- Core of each track wheel on a caravan trolley, driven or idling.
- Datum: inboard end, distances outboard in mm, on the axis.
- Runs on two 6004 bearings (42 x 12), one flush with each end, outer ends 139 apart.
- Carries a nylon toothed ring in two halves, each 62 wide, together filling 15 to 139. They slide on from opposite ends and are screwed to each other. Bore 47.8; each has a 3 mm end wall with four keyways, 10.1 wide, open to radius 34.2. Behind the wall the keyways reach radius 46, and widen to 11.4 toward the middle.
- On driven wheels, a steel chain wheel, 4.76 thick with a 47.3 bore, has its outboard face at 9.4 and four M5 x 16 screws on radius 29.5, in line with the keyways.
- Peak torque 70 Nm; radial load 2.5 kN at the inboard bearing.
- 8,000 a year.

A tube with four lobes is the same shape along its whole length, so it is extruded in 6063-T6 and sawn. At 8,000 a year that saves milling the lobes from solid.

The tube is 47.5 mm outside and 38 mm inside. Each end is bored to 41.98 mm, 12 mm deep, which grips the turning outer ring and leaves a shoulder of 2 mm behind it. An inside of 40 mm would leave only 1 mm, which is too low: the ring's corner is rounded by 0.6 mm or more, and a 6004 needs a shoulder with a bore of 38.8 mm at most.

The lobes are 10 mm wide, so the nylon's keyways grip them at the end walls. Their ends are round, so their flanks are flat only up to a radius of 31 mm. At 70 Nm each lobe pushes with about 640 N on 2 x 3 x 7.6 mm, 14 MPa. Over the middle they reach a radius of 36 mm; from 18 mm inboard and 136 mm outboard they are turned down to 34. The halves' end walls pass over the low part and stop on these steps, so screwing them together fixes them endways.

A 47 mm spigot centres the chain wheel, and the lobes' inboard ends are tapped M5 for it.

The model, in build123d:

```python
"""Wheel hub. Its lobes drive the sprocket halves, which bear on their steps; the chain wheel sits on the spigot at z = 0."""

from math import cos, radians, sin
from build123d import *

PLATE = 4.76  # stock 3/16 inch plate for 5 mm
CHANNEL_Y = 200
INNER_BAR_Y = 59
SHIM_T = 1  # DIN 988, picked in steps of 0.1 to take up the play along the cross shafts and the axles
BEARING_D = 42
BEARING_W = 12
HUB_Y = INNER_BAR_Y + SHIM_T
HUB_L = CHANNEL_Y - SHIM_T - HUB_Y
HUB_D, HUB_BORE, HUB_SPIGOT = 47.5, 38, 47  # a 6004's shoulder has a bore of 38.8 at most
HUB_SEAT = BEARING_D - 0.02
LOBE_W, LOBE_R, LOBE_END_R, LOBE_BOLT_R = 10, 36, 34, 29.5
HALF_W = 62
HALF_WALL = 3
LOBE_FROM, LOBE_TO = HUB_L - 2 * HALF_W + HALF_WALL, HUB_L - HALF_WALL
LOBE_TAP, LOBE_DRILL = 13, 17
CHAIN_Y = 67
HUB_SHOULDER = CHAIN_Y + PLATE / 2 - HUB_Y


def polar(r, angle):
    return r * cos(radians(angle)), r * sin(radians(angle))


LOBE_HOLES = [polar(LOBE_BOLT_R, a) for a in (0, 90, 180, 270)]


def turned(*points):
    """The solid of a half section (radius, z) about z; a third number is the radius of an arc to that point."""
    with BuildPart() as p:
        with BuildSketch(Plane.XZ):
            with BuildLine():
                for start, end in zip(points, points[1:] + points[:1]):
                    RadiusArc(start[:2], end[:2], end[2]) if end[2:] else Line(start[:2], end)
            make_face()
        revolve(axis=Axis.Z)
    return p.part


def hub_section():
    with BuildSketch() as s:
        Circle(HUB_D / 2)
        SlotOverall(2 * LOBE_R, LOBE_W)
        SlotOverall(2 * LOBE_R, LOBE_W, rotation=90)
        Circle(HUB_BORE / 2, mode=Mode.SUBTRACT)
    return s.sketch


seat, big = HUB_SEAT / 2, LOBE_R + 1
with BuildPart() as p:
    extrude(hub_section(), amount=HUB_L)
    add(turned((seat + 0.5, 0), (HUB_SPIGOT / 2 - 0.5, 0), (HUB_SPIGOT / 2, 0.5), (HUB_SPIGOT / 2, HUB_SHOULDER), (LOBE_END_R, HUB_SHOULDER), (LOBE_END_R, LOBE_FROM),
               (big, LOBE_FROM), (big, LOBE_TO), (LOBE_END_R, LOBE_TO), (LOBE_END_R, HUB_L), (seat + 0.5, HUB_L), (seat, HUB_L - 0.5), (seat, HUB_L - BEARING_W),
               (1, HUB_L - BEARING_W), (1, BEARING_W), (seat, BEARING_W), (seat, 0.5)), mode=Mode.INTERSECT)
    with Locations(*[(x, y, HUB_SHOULDER) for x, y in LOBE_HOLES]):
        add(turned((0, 0), (2.5, 0), (2.5, LOBE_TAP), (2.1, LOBE_TAP), (2.1, LOBE_DRILL), (0, LOBE_DRILL + 1.2)), mode=Mode.SUBTRACT)

result = p.part
```
